In a drone's motor, two ball bearings sit on a 15.01 mm shaft with their facing sides 22 mm apart. This part keeps their inner rings at that distance while one M8 screw, tightened to 12 N m, clamps the whole stack against the shaft's head. The inner rings are 19.2 mm across at their faces, and the part must not touch the seals beyond them. It turns with the shaft at up to 4,000 rpm. The space between the bearings is sealed from rain. Eight motors a craft make 960 pieces a year.

The screw's pull decides the wall. At 12 N m an M8 thread gives roughly 12 / (0.2 x 0.008) = 7.5 kN, and all of it passes through this ring.

I make it 18 mm outside with a 15.1 mm bore. That is 75 mm² of metal and 100 MPa, well under what 6061 bears. The outside stays 0.6 mm in radius inside the bearing rings' edge, clear of the seals. The bore slides over the shaft with 0.09 mm of play, so the ring never fights the bearings for the centre.

The length of 22 mm matters most, and so do parallel ends: a skewed face would tilt a bearing ring. The ring is bored and parted off in one chucking, then faced to length. It is left uncoated, since a coat would only add to the length's tolerance.

The model, in CadQuery:

```python
"""Bearing spacer."""

import cadquery as cq

COLUMN_TOP = 39
BEARING_BORE = 15
BEARING_W = 7
BEARING_Z = (3, COLUMN_TOP - BEARING_W)
SPACER_D = 18
SPACER_BORE, SPACER_L = BEARING_BORE + 0.1, BEARING_Z[1] - BEARING_Z[0] - BEARING_W

result = (
    cq.Workplane("XY")
    .circle(SPACER_D / 2)
    .circle(SPACER_BORE / 2)
    .extrude(SPACER_L)
)
```
